In a small measuring drive, a leaf spring presses a carriage's guide against a round shaft to stop it rolling. The rubbing piece between leaf and shaft is wanted.

- Leaf: spring steel, 0.15 mm thick and 8 mm wide, with a 2 mm hole. It ends 2 mm beyond the hole's centre.
- Shaft: hardened and ground steel, 5 mm in diameter, directly under the hole. Between the leaf's underside and the shaft's surface there are 3.69 mm, measured square to the leaf, when the leaf is sprung up to its working force; relaxed, it stands closer to the shaft.
- Force 0.9 N, always present.
- Sliding: 20 mm strokes at up to 1 mm/s. The motion must be smooth, without stick-slip, and must not mark the shaft.
- The piece has to stay in place by the leaf's pressure alone.
- One per instrument, 2,000 a year.

Slow sliding without jerks calls for a plastic with low, steady friction. Acetal has that on ground steel, doesn't score it, and turns well from rod.

The pad is a plain stepped cylinder. Its body is 3.69 mm high, which fills the space between leaf and shaft, and so sets the spring's force. At 4 mm in diameter it reaches just to the end of the leaf, and its flat face touches the shaft along a 4 mm line.

A peg of 1.9 mm passes through the leaf's 2 mm hole and stands about 1 mm above it. So the pad can't slide out sideways when the carriage reverses, and the leaf holds it down. There is nothing to glue. Being round, it also needs no aligning.

CAD program (build123d, mm):

```python
"""Pad."""

from math import cos, radians, sin
from build123d import *

SECOND_X = 11
SLIDE_TOP = 7
GUIDE_D = 5
FIT = 0.03
PAD_BEND_X = 5.5
PAD_BEND_R = 1
PAD_ANGLE = 8
PAD_D = 4
PEG_D = 1.9
PEG_H = 1.2
PAD_RUN, PAD_DROP = SECOND_X - PAD_BEND_X, SLIDE_TOP - PAD_BEND_R
PAD_T = round(PAD_BEND_R + PAD_DROP * cos(radians(PAD_ANGLE)) - PAD_RUN * sin(radians(PAD_ANGLE)) - (GUIDE_D - FIT) / 2, 2)
STAND = (Align.CENTER, Align.CENTER, Align.MIN)


def round_bar(d, z0, z1, mode=Mode.ADD):
    with Locations((0, 0, z0)):
        Cylinder(d / 2, z1 - z0, align=STAND, mode=mode)


with BuildPart() as pad:
    round_bar(PAD_D, -PAD_T, 0)
    round_bar(PEG_D, 0, PEG_H)

result = pad.part
```
